A light switch has its sliding contacts under a metal cover, which joins the insulating base to the guide bush and passes on 100 N of push or pull. From the base's front face as datum, the cover's flange lies flush in a recess 36.8 mm across, with a flat 14.6 mm from the axis, and is held by two 2.5 mm rivets at 16 mm radius, on the diameter parallel to that flat. At 24.5 mm its closed end carries a bracket and a bush with a 7 mm shank on the axis, plus a 2 mm locating pip 6.4 mm from the axis toward the flat; bare live contacts inside sweep to 9.8 mm radius and need 1 mm of air, in a dry cab, for 150,000 switches a year.

A closed cup with a flange suits deep drawing, so the can is 0.6 mm DC01 steel, zinc plated. The blank is about 60 mm across for a body of 24.2 mm. That ratio of 2.5 is more than one draw allows, so it takes three stages, then trimming and piercing.

The inside is 23 mm across, which leaves 1.7 mm of air to the contacts at their widest. The end has an outer radius of 3.2 mm and the neck one of 2 mm, so the metal flows without tearing. The flat part of the end still reaches 8.9 mm from the axis, beyond the pip's hole.

The flange is 36.4 mm across with its flat at 14.4 mm, 0.2 mm inside the recess all round. The flat also sets its angle. The holes are 7.1 mm for the bush, 2.1 mm for the pip and 2.6 mm for the rivets, pierced after drawing so that they stay round and in place.

The model, in FreeCAD:

```python
"""Can."""

import FreeCAD as App
import Part
from FreeCAD import Vector

BASE_D = 40
CAN_D, CAN_H, CAN_T, CAN_CORNER, CAN_NECK = 24.2, 24.5, 0.6, 3.2, 2
FLANGE_D, FLANGE_FLAT = 36.4, 14.4
CASE_RIVET_R = 16
CASE_RIVET_HOLE = 2.6
CASE_RIVETS = [(0, CASE_RIVET_R), (0, -CASE_RIVET_R)]
PIP_D, PIP_AT = 2, 6.4  # keys the bracket to the can
SHANK_HOLE = 7.1


def flatted(diameter, flat, corner, height):
    """A disc with a flat toward the bracket."""
    beyond = Part.makeBox(
        diameter, diameter, 3 * height, Vector(flat, -diameter / 2, -1.5 * height)
    )
    disc = Part.makeCylinder(diameter / 2, 2 * height, Vector(0, 0, -height)).cut(beyond)
    corners = [e for e in disc.Edges if abs(e.tangentAt(e.FirstParameter).z) > 0.9]
    return disc.makeFillet(corner, corners)


def line(start, end):
    return Part.LineSegment(start, end).toShape()


def bend(start, centre, end):
    """The short arc from start to end."""
    outward = (start + end - centre * 2).normalize()
    middle = centre + outward * start.distanceToPoint(centre)
    return Part.Arc(start, middle, end).toShape()


def hole(diameter, x, y):
    return Part.makeCylinder(diameter / 2, 2 * CAN_H, Vector(x, y, -CAN_H / 2))


r, inner = CAN_D / 2, CAN_D / 2 - CAN_T
corner_centre = Vector(r - CAN_CORNER, 0, CAN_H - CAN_CORNER)
neck_centre = Vector(r + CAN_NECK, 0, CAN_NECK)
points = [
    Vector(0, 0, CAN_H),
    Vector(r - CAN_CORNER, 0, CAN_H),
    Vector(r, 0, CAN_H - CAN_CORNER),
    Vector(r, 0, CAN_NECK),
    Vector(r + CAN_NECK, 0, 0),
    Vector(BASE_D / 2, 0, 0),
    Vector(BASE_D / 2, 0, -CAN_T),
    Vector(r + CAN_NECK, 0, -CAN_T),
    Vector(inner, 0, CAN_NECK),
    Vector(inner, 0, CAN_H - CAN_CORNER),
    Vector(r - CAN_CORNER, 0, CAN_H - CAN_T),
    Vector(0, 0, CAN_H - CAN_T),
]
profile = Part.Wire([
    line(points[0], points[1]),
    bend(points[1], corner_centre, points[2]),
    line(points[2], points[3]),
    bend(points[3], neck_centre, points[4]),
    line(points[4], points[5]),
    line(points[5], points[6]),
    line(points[6], points[7]),
    bend(points[7], neck_centre, points[8]),
    line(points[8], points[9]),
    bend(points[9], corner_centre, points[10]),
    line(points[10], points[11]),
    line(points[11], points[0]),
])
can = Part.Face(profile).revolve(Vector(0, 0, 0), Vector(0, 0, 1), 360)
can = can.common(flatted(FLANGE_D, FLANGE_FLAT, 1, CAN_H))

holes = [hole(SHANK_HOLE, 0, 0), hole(PIP_D + 0.1, PIP_AT, 0)]
holes += [hole(CASE_RIVET_HOLE, x, y) for x, y in CASE_RIVETS]
can = can.cut(holes).removeSplitter()

result = can
Part.show(result)
```
